The rotating cup of a drone motor links its magnets to the propeller at 30,000 rpm and up to 0.18 N m, and lets cooling air reach the windings. Taking heights from the motor's foot, it holds a steel ring 26.45 mm outside from 4.5 to 12.8 mm, and fourteen magnets inside that ring, each 21° wide, 1 mm thick, 0.25 g and reaching up to 13.6 mm, which must be evenly spaced. The stator inside is 22 mm across with only 0.2 mm of air to the magnets, and its windings reach 14.0 mm. A shaft with a 5.53 mm seat and a 7 mm collar below it enters from underneath, the collar's top at 14.6 mm, and the propeller hub, 13 mm across, sits at 17.5 mm. Make 1,600 a year.

With 0.2 mm of air gap, the ring's seat and the hub's bore must share one axis, so both are turned in one chucking. Aluminium 7075-T6 keeps the spinning mass low and doesn't disturb the magnets' field. Windows and pockets are milled afterwards.

The 26.4 mm bore grips the ring by 0.05 mm, and the 5.5 mm hub grips the shaft by 0.03 mm. At full speed each magnet pulls outward with 0.00025 × 3,142² × 0.0117 = 29 N. The steel ring takes that, so the wall outside it can be 1.0 mm at the rims and 0.8 mm between.

Fourteen shallow pockets at the top of the bore space the magnets and set their height. The ceiling is at 14.6 mm, 0.6 mm over the windings. Nine windows leave spokes 1.5 mm wide; torque loads each with only 0.18 / 0.0069 / 9 = 2.9 N.

The model, in build123d:

```python
"""Bell. With its ring and magnets in, each bell is balanced to G6.3 by epoxy putty under the magnets' ends; the putty is not drawn"""

import math
from build123d import *

MAGNET_ARC = 21.0
MAGNET_COUNT = 14
MAGNET_SEAT_Z, POCKET_PLAY, POCKET_SPAN, POCKET_CORNER = 13.6, 0.05, (7.5, 13.1), 1.05  # the bell's pockets space and seat the magnets
BELL_D, BELL_BAND_D, BELL_BORE, BELL_STEP_D = 28.4, 28.0, 26.4, 22.6
BELL_Z, BELL_BAND, BELL_STEP_Z, BELL_CEILING, BELL_SHOULDER_Z = 4.5, (6.0, 12.6), 12.8, 14.6, 14.4
BELL_BROW, BELL_CROWN, SEAT_D, SEAT_Z = (12.8, 15.8), (6.5, 17.1), 12.0, 17.5
BELL_WINDOWS, WINDOW_SPAN, WINDOW_CORNER, WINDOW_FLOOR, SPOKE_W = 9, (6.9, 12.2), 1.3, 14.4, 1.5
BELL_HUB_BORE = 5.5
LEAD_IN = 0.3


def polar(radius, angle):
    return radius * math.cos(math.radians(angle)), radius * math.sin(math.radians(angle))


def turned(profile):
    """The solid that a half section of (radius, z) sweeps about z."""
    with BuildPart() as body:
        with BuildSketch(Plane.XZ) as section:
            Polygon(*profile, align=None)
        revolve(section.sketch, Axis.Z)
    return body.part


def sector(angle, wider, span, corner):
    """Part of a ring about +x, with its flanks moved out by 'wider' and its corners rounded."""
    inner, outer = span
    with BuildSketch() as shape:
        with Locations((-wider / math.sin(math.radians(angle / 2)), 0)):
            Polygon((0, 0), polar(2 * outer, -angle / 2), polar(2 * outer, angle / 2), align=None)
        Circle(outer, mode=Mode.INTERSECT)
        Circle(inner, mode=Mode.SUBTRACT)
        fillet(shape.vertices(), corner)
    return shape.sketch


def bell_window():
    return sector(360 / BELL_WINDOWS, -SPOKE_W / 2, WINDOW_SPAN, WINDOW_CORNER)


def magnet_pocket():
    return sector(MAGNET_ARC, POCKET_PLAY, POCKET_SPAN, POCKET_CORNER)


rim_r, band_r, bore_r, hub_r = BELL_D / 2, BELL_BAND_D / 2, BELL_BORE / 2, BELL_HUB_BORE / 2
step = rim_r - band_r
with BuildPart() as bell:
    add(turned([(bore_r + LEAD_IN, BELL_Z), (rim_r - step, BELL_Z), (rim_r, BELL_Z + step), (rim_r, BELL_BAND[0] - 2 * step), (band_r, BELL_BAND[0]), (band_r, BELL_BAND[1]), (rim_r, BELL_BAND[1] + 2 * step),
                (rim_r, BELL_SHOULDER_Z), BELL_BROW, BELL_CROWN, (SEAT_D / 2, SEAT_Z), (hub_r, SEAT_Z), (hub_r, BELL_CEILING + LEAD_IN), (hub_r + LEAD_IN, BELL_CEILING), (BELL_STEP_D / 2, BELL_CEILING),
                (BELL_STEP_D / 2, BELL_STEP_Z), (bore_r, BELL_STEP_Z), (bore_r, BELL_Z + LEAD_IN)]))
    with BuildSketch(Plane.XY.offset(WINDOW_FLOOR)):
        with PolarLocations(0, BELL_WINDOWS):
            add(bell_window())
    extrude(amount=SEAT_Z - WINDOW_FLOOR, mode=Mode.SUBTRACT)
    with BuildSketch(Plane.XY.offset(BELL_STEP_Z)):
        with PolarLocations(0, MAGNET_COUNT, MAGNET_ARC / 2):
            add(magnet_pocket())
    extrude(amount=MAGNET_SEAT_Z - BELL_STEP_Z, mode=Mode.SUBTRACT)

result = bell.part
```
